Design the shaft of a small outrunner motor that drives a drone's propeller directly. Heights are from the motor's mounting face.

- Bearings: two, bore 1.5, at heights 0 to 2 and 4 to 6. The upper inner ring is 2.2 across; the outer ring's face starts at 3.2, and the shield between lies 0.1 lower.
- Below the lower bearing: a 0.2 shim, then an E-clip DIN 6799 size 1.2, 0.3 thick. They hold 0.7 N of upward thrust.
- Rotor bell: bore 2.0, from height 6.4 to 8.0, pressed on from above. Its height must repeat without a gauge.
- Propeller: a plastic hub gripping a plain 1.5 diameter from height 10.3, over at least 2.3 mm. It is pushed on with about 80 N and often replaced.
- The part below has its face at height −2, with a 2.5 hole on the axis; a pin through it backs the shaft while the propeller is pushed on.
- 7 mN m of peak torque, 35,000 rpm, outdoor damp.
- 12,000 a year.

Bearings and propeller want 1.5 mm, while the bell wants 2 mm and a stop. Turning that from bar would waste most of the steel. Stop and collar together hold about 7 mm³, or 4 mm of 1.5 mm wire, so they can be upset by cold heading.

The stop is 2.7 mm across, from height 6.0 to 6.4. It touches only the upper bearing's inner ring and clears the outer one. The bell is pressed down against its top, which fixes the height. Above it the collar is 2.03 mm, for 0.03 mm of interference.

The clip's groove is rolled, 1.25 mm in diameter and 0.35 mm wide, directly below the shim. The shaft runs from −1.4 to 12.8, which gives the hub about 2.4 mm to grip. The ends are chamfered 0.15 mm.

420 stainless resists damp and hardens to about 50 HRC, so repeated propeller changes do not score it. Journal, collar and propeller seat are ground after hardening. Peak torque causes only 11 MPa of shear.

The part in CadQuery (millimetres):

```python
"""Shaft."""

import cadquery as cq

TUBE_TOP = 6
BEARING = (1.5, 4, 2)  # 681X: bore, outside, width
BELL_CEILING = 6.4
BELL_TOP = 8
SHAFT_D, SHAFT_ENDS, SHAFT_LEAD = BEARING[0], (-1.4, 12.8), 0.15
COLLAR_D = 2  # the bell's seat, as large as the smallest reamer
COLLAR_TIGHT, STOP_D = 0.03, 2.7  # the bell is pressed home against the stop under the collar
SHIM_T = 0.2
GROOVE_D, GROOVE_W = 1.25, 0.35  # 0.05 over the standard's 1.2, as deep as a groove is rolled


def shaft_section(stock=0.0):
    """The shaft without its groove, from the lower end up, with grinding stock on journal, collar and propeller seat."""
    (low, high), lead = SHAFT_ENDS, SHAFT_LEAD
    r, collar = SHAFT_D / 2 + stock, (COLLAR_D + COLLAR_TIGHT) / 2 + stock
    return [(0, low), (r - lead, low), (r, low + lead), (r, TUBE_TOP), (STOP_D / 2, TUBE_TOP), (STOP_D / 2, BELL_CEILING), (collar, BELL_CEILING),
            (collar, BELL_TOP - 2 * lead), (collar - lead, BELL_TOP - lead), (r, BELL_TOP - lead), (r, high - lead), (r - lead, high), (0, high)]


groove = (
    cq.Workplane("XY")
    .workplane(offset=-SHIM_T)
    .circle(SHAFT_D)
    .circle(GROOVE_D / 2)
    .extrude(-GROOVE_W)
)

shaft = (
    cq.Workplane("XZ")
    .polyline(shaft_section())
    .close()
    .revolve(360, (0, 0, 0), (0, 1, 0))
    .cut(groove)
)

result = shaft
```
